A robot's wrist bracket is bolted to the beam of a cleaning head; beam and head weigh 55 kg together. The beam is a welded aluminium tube, 40 mm wide, and lies 70 mm behind the arm's middle plane; this part is its seat for the bracket. From the arm's plane, u along the beam and w forward, the steel bracket's base spans u -194 to 236 and w -115 to 81. Its M8 bolts stand at u = -154, -59, 111 and 206, at w = -104 and 68. The head slides up and down on the beam's ends and hangs from the bracket on a 3 mm rope, which runs down through the joint at (0, -28.5) and wanders up to 10.5 mm either way along u, on its drum. The glass drags the head with 100 N, 0.6 m below. Make 120 a year.

The bracket sits mostly in front of the beam, so its seat has to overhang the beam's front face by 131 mm. A flat plate welded on top of the beam does this. It is 6061-T6, which can be welded to the aluminium tube.

The rope holds the head 41.5 mm in front of the beam's middle, so at the beam's front edge the weight gives at most 540 N × 41.5 mm = 22 N m, and the drag about 60. Over 430 mm of plate, 10 mm thick, that is 11.5 MPa, low enough for metal softened by welding.

The outline, 430 × 196 mm with 10 mm corners, matches the bracket's base, so the bolts clamp full faces. The eight 9 mm holes all lie outside the beam, where nuts can be reached from below. The rope gets a slot of 32 × 14 mm with rounded corners, long in the direction in which it wanders. The laser cuts outline and slot; the free edges are chamfered and the holes drilled.

CAD program (CadQuery, mm):

```python
"""Carrier pad: x is u and y is w; the bracket stands on z = 0, and z points down to the beam."""

import cadquery as cq

PAD = (430, 196)
PAD_AT = (21, -17)
PAD_T = 10
WRIST_BOLTS = [(u, w) for u in (-154, -59, 111, 206) for w in (-104, 68)]  # the bracket's M8 bolts, as (u, w)
WINCH_W = -13
DRUM_D = 28
ROPE_D = 3
ROPE_SLOT = (32, 14)
ROPE_R = (DRUM_D + ROPE_D) / 2
ROPE_W = WINCH_W - ROPE_R
CLEAR = {3: 3.4, 4: 4.5, 5: 5.5, 6: 6.6, 8: 9, 10: 11, 12: 13.5}

t = PAD_T

rope_slot = (
    cq.Workplane("XY")
    .center(0, ROPE_W)
    .rect(*ROPE_SLOT)
    .extrude(t)
    .edges("|Z")
    .fillet(5)
)

plate = (
    cq.Workplane("XY")
    .center(*PAD_AT)
    .rect(*PAD)
    .extrude(t)
    .edges("|Z")
    .fillet(10)
    .faces(">Z")
    .workplane(origin=(0, 0, t))
    .pushPoints(WRIST_BOLTS)
    .hole(CLEAR[8])
    .cut(rope_slot)
)

result = plate
```
